In a robot's universal joints, drawn-cup needle bearings without inner rings (10 mm bore, 12 mm wide) sit in closed ears, and this part is the journal that joins each to the joint's central cross; it can only be put in from outside, through the bearing. The cross offers a flat-floored seat, 9.5 mm in diameter and 6.5 mm deep, with an M5 thread in its floor, and from that floor the bearing reaches from 7.5 to 19.5 mm, followed by a 1.5 mm thrust washer, 20 mm across, whose outer face lies at 21.04 mm. Each swings under up to 2.5 kN and must leave no play along or across its axis; 2,400 are made a year.

Needles running straight on the part need a hard, ground track, so it is turned from 16MnCr5, case-hardened to 60 HRC and ground.

A 9.5 mm foot stands on the seat's floor, and a countersunk M5 through the middle pulls it down. The foot is thinner than the 10 mm journal, so it passes through the bearing.

The 20 mm head covers the thrust washer. It is 21 mm from the foot's face, 0.04 mm less than the washer's outer face, so tightening draws the ear in and preloads the washer. Lengths are graded in 0.02 mm steps, and journals by 0.004 mm to suit their fitted bearings.

A relief, 9.6 mm across and 1.1 mm wide, lets the wheel grind journal and head in one chucking.

The needles' middle is about 8 mm from the cross, so 2.5 kN bends the drilled foot with some 270 MPa, which its tough core can bear.

The part in CadQuery (millimetres):

```python
"""Trunnion."""

import cadquery as cq

LEAD = 0.5  # lead-in chamfer
JOURNAL = 0.01  # off the foot's diameter, so that it is pushed into the cross's seat by hand
CLEARANCE = {3: 3.4, 4: 4.5, 5: 5.5, 6: 6.6, 8: 9, 10: 11, 12: 13.5}
SUNK_HEAD = 2.24  # ISO 10642, times the thread
JOINT_BEARING = (10, 14, 12)  # HK1012-RS drawn cup: bore, outside, width; it is pressed in flush, and its seal stands out toward the cross
TRUNNION_HEAD, TRUNNION_LENGTH = (20, 2.5), 21  # the length is under the head
TRUNNION_FOOT, TRUNNION_RELIEF = (9.5, 6.6), (9.6, 1.1)  # diameter and length; the journal between them is graded by 0.004, to run in its fitted cup without play
TRUNNION_SCREW = 5


def trunnion_section():
    """Its foot stands in the cross, the needles run on its journal, and its head bears on the thrust washer. All three are case-hardened and ground."""
    foot, journal, neck, head = (TRUNNION_FOOT[0] - JOURNAL) / 2, JOINT_BEARING[0] / 2, TRUNNION_RELIEF[0] / 2, TRUNNION_HEAD[0] / 2
    step, relief, top = TRUNNION_FOOT[1], TRUNNION_LENGTH - TRUNNION_RELIEF[1], TRUNNION_LENGTH + TRUNNION_HEAD[1]
    return [(0, 0), (foot - LEAD, 0), (foot, LEAD), (foot, step), (journal, step + LEAD), (journal, relief), (neck, relief), (neck, TRUNNION_LENGTH), (head, TRUNNION_LENGTH),
            (head, top - LEAD), (head - LEAD, top), (0, top)]


result = (
    cq.Workplane("XZ")
    .polyline(trunnion_section())
    .close()
    .revolve(360, (0, 0, 0), (0, 1, 0))
    .faces(">Z")
    .workplane()
    .cskHole(CLEARANCE[TRUNNION_SCREW], SUNK_HEAD * TRUNNION_SCREW, 90)
)
```
